- Cuts packed snow and carries it inward from the right-hand side of a blower.
- Datum: auger axis and the middle of its tube section.
- Tube: 28 mm outside, 119 long. Two of these flights sit on it, half a turn apart; the next section starts at its end.
- Left-hand screw, 115 rpm.
- Housing wall and ground are each about 166 mm from the axis.
- A 4 mm rib backs the flight along its middle line, from the tube to 80 mm radius.
- The section slips at 125 N m.
- Ice, gravel, salt.
- 2,000 a year.

The flight sweeps a radius of 140 mm, which leaves 26 mm to wall and ground for stones. It covers 210°. Two of them overlap by 30° at each end, so some part of the rim is always cutting.

At the rim it climbs 100 mm in half a turn and stays within the 119 mm tube. This twisted surface can't be bent on a brake, so a laser-cut blank of 3 mm S355 is pressed to shape and trimmed. At this volume one press tool pays.

Seven teeth, with notches 17 mm deep, break crusted snow. Two windows save weight. Between them stays a spoke at least 44 mm wide for the rib, and outside them a band of 27 mm at the notches. A 5 mm step pressed into that band stiffens it.

The inner edge wraps about 130° of the tube, which gives the weld its length.

CAD program (build123d, mm):

```python
"""Right flight."""

import functools
from math import asin, atan2, cos, degrees, hypot, pi, radians, sin
from build123d import *

AUGER_D = 280
HUB_TUBE_D = 28
FLIGHT_T, FLIGHT_RISE, FLIGHT_SPAN, FLIGHT_TEETH, FLIGHT_NOTCH, FLIGHT_STEP = 3, 50, 210, 7, 17, 5
FLIGHT_WINDOW = [(0, 58, 36), (48, 56, 22)]
CUT, KEEP = Mode.SUBTRACT, Mode.INTERSECT
piece = functools.cache


def polar(r, angle, about=(0, 0)):
    return (about[0] + r * cos(radians(angle)), about[1] + r * sin(radians(angle)))


def tangents(wheels):
    """The outward direction of each straight run of a belt round wheels (x, y, radius), counter-clockwise."""
    return [degrees(atan2(b[1] - a[1], b[0] - a[0]) + asin((a[2] - b[2]) / hypot(b[0] - a[0], b[1] - a[1]))) - 90
            for a, b in zip(wheels, wheels[1:] + wheels[:1])]


def wrap(*wheels, grow=0):
    """All that a belt round the wheels encloses; a wheel with a negative radius presses on its back."""
    ways = tangents(wheels)
    with BuildSketch() as sketch:
        with BuildLine():
            for k, wheel in enumerate(wheels):
                following, r = wheels[(k + 1) % len(wheels)], wheel[2] + grow
                CenterArc(wheel[:2], abs(r), ways[k - 1] + 180 * (r < 0), (ways[k] - ways[k - 1]) % 360 - 360 * (r < 0))
                Line(polar(r, ways[k], wheel), polar(following[2] + grow, ways[k], following))
        make_face()
    return sketch.sketch


def pad(sketch, z0, z1, plane=Plane.XY, mode=Mode.ADD, taper=0):
    """Extrudes a sketch on a plane from one height to another."""
    extrude(plane.offset(z0) * sketch, abs(z1 - z0), dir=plane.z_dir * (1 if z1 > z0 else -1), taper=taper, mode=mode)


def mirrored(shape, plane=Plane.XY):
    with BuildPart() as part:
        add(mirror(shape, plane, mode=Mode.PRIVATE))
    return part.part


def flight_height(x, y):
    """The middle of a flight: half a turn of a right-hand screw at the rim, with a step pressed in round the windows."""
    r, step = AUGER_D / 2, min(max((hypot(x, y) - 92) / 24, 0), 1)
    return y * FLIGHT_RISE / r * (1 - (1 - 2 / pi) * x / r) + FLIGHT_STEP * (0.5 - step * step * (3 - 2 * step))


@functools.cache
def flight_surface(offset):
    """The surface that lies so far over the flight's middle."""
    def point(x, y):
        normal = Vector(flight_height(x - 2, y) - flight_height(x + 2, y), flight_height(x, y - 2) - flight_height(x, y + 2), 4).normalized()
        return Vector(x, y, flight_height(x, y)) + normal * offset
    return Face.make_surface_from_array_of_points([[point(x, y) for x in range(-60, 169, 12)] for y in range(-168, 169, 12)], tol=0.02, max_deg=3)


def flight_outline():
    r, pitch = AUGER_D / 2, FLIGHT_SPAN / FLIGHT_TEETH
    with BuildSketch() as sketch:
        with BuildLine():
            start = foot = polar(r - FLIGHT_NOTCH, -FLIGHT_SPAN / 2)
            for angle in (pitch * k - FLIGHT_SPAN / 2 for k in range(FLIGHT_TEETH)):
                ThreePointArc(foot, polar(r - FLIGHT_NOTCH * 0.62, angle + 0.25 * pitch), polar(r, angle + 0.55 * pitch))
                CenterArc((0, 0), r, angle + 0.55 * pitch, 0.45 * pitch)
                foot = polar(r - FLIGHT_NOTCH, angle + pitch)
                ThreePointArc(polar(r, angle + pitch), polar(r - FLIGHT_NOTCH * 0.6, angle + 0.975 * pitch), foot)
            Polyline(foot, (-20, 80), (6, 40), (6, -40), (-20, -80), start)
        make_face()
        for s in (1, -1):
            add(wrap(*[(x, s * y, radius) for x, y, radius in FLIGHT_WINDOW]), mode=CUT)
        Circle(HUB_TUBE_D / 2 + 0.2, mode=CUT)
    return sketch.sketch


@piece
def make_left_flight():
    with BuildPart() as part:
        pad(flight_outline(), -2 * FLIGHT_RISE, 2 * FLIGHT_RISE)
        add(Solid.extrude(flight_surface(-FLIGHT_T / 2), (0, 0, 200)), mode=KEEP)
        add(Solid.extrude(flight_surface(FLIGHT_T / 2), (0, 0, 200)), mode=CUT)
    return part.part


@piece
def make_right_flight():
    return mirrored(make_left_flight())


def point(at, *local):
    return [round(v, 2) for v in (at * Pos(*local)).position] if local else [round(v, 2) for v in at.position]


result = make_right_flight()
```
